A small UAV stands on two wheels and, at the rear, on this skid. It is fixed under a 6 mm carbon tube inside the slim foam tail boom.

Datum: the centre of the tube's rear end; y aft, z up. The tube runs forward from there, falling 5.3°.

- Ground contact: 30 to 45 mm aft and 50 to 60 mm below.
- With the aircraft standing, the ground rises aft at about 17° to these axes.
- The elevator's lower edge dips to z −5 at y 75 and must stay clear of the ground.
- It may be bound and glued along the last 60 mm of the tube. The boom is too narrow for anything much wider than the tube.
- Load: 1.1 N standing, 6 N in a hard landing, which it should soften.
- It slides over gravel and grass without catching.
- 100 a year.

A bent spring wire does everything here: it lies along the tube, reaches the ground and gives under load. Stainless spring steel 301 needs no coating, which gravel would soon wear off.

The wire is 1.5 mm thick. Its first 56 mm lie straight under the tube, long enough to be bound and bedded. It then drops aft and touches the ground 38 mm behind and 54 mm below the datum. In a hard landing 6 N acts square to the ground, on a line that passes 26 mm from the start of the upper bend, and gravel or grass may drag the foot aft with half as much, 60 mm below it: (6 × 26 + 3 × 60) / 0.331 mm³ = 1015 MPa. That is within the elastic range of spring-drawn wire, some 1300 MPa, and it gives about 4 mm.

Beyond the contact the end turns up, 14 mm aft and 11 mm higher, so it slides over stones instead of digging in. All bends have a 4 mm radius. At the elevator's edge the ground lies some 35 mm lower, so full throw on the ground is safe.

The part in build123d (millimetres):

```python
"""Tail skid, in the aircraft's axes: y aft from the nose, z up from the propeller's axis.

The datum, the centre of the tube's rear end, lies at y 635.95, z 19.13.
"""

from build123d import *

BOOM, BOOM_LONG = Pos(0, 392, -3.5) * Rot(5.3, 0, 0), 245  # the carbon tube: place and slope of its front end, and its length
SPAR_D = 6
SKID_BEND = 4
SKID_D = 1.5
SKID_UNDER, SKID_FROM = (SPAR_D + SKID_D) / 2, 185  # ahead of the lashing it is bedded in the foam
SKID_POINTS = [*[tuple((BOOM * Pos(0, y, -SKID_UNDER)).position)[1:] for y in (SKID_FROM, BOOM_LONG - 2)], (672, -36), (688, -24)]
points = [(0, y, z) for y, z in SKID_POINTS]
d = SKID_D
radius = SKID_BEND

with BuildPart() as wire:
    with BuildLine() as path:
        FilletPolyline(*points, radius=radius)
    with BuildSketch(Plane(points[0], z_dir=Vector(points[1]) - Vector(points[0]))):
        Circle(d / 2)
    sweep(path=path.line)

result = wire.part
```
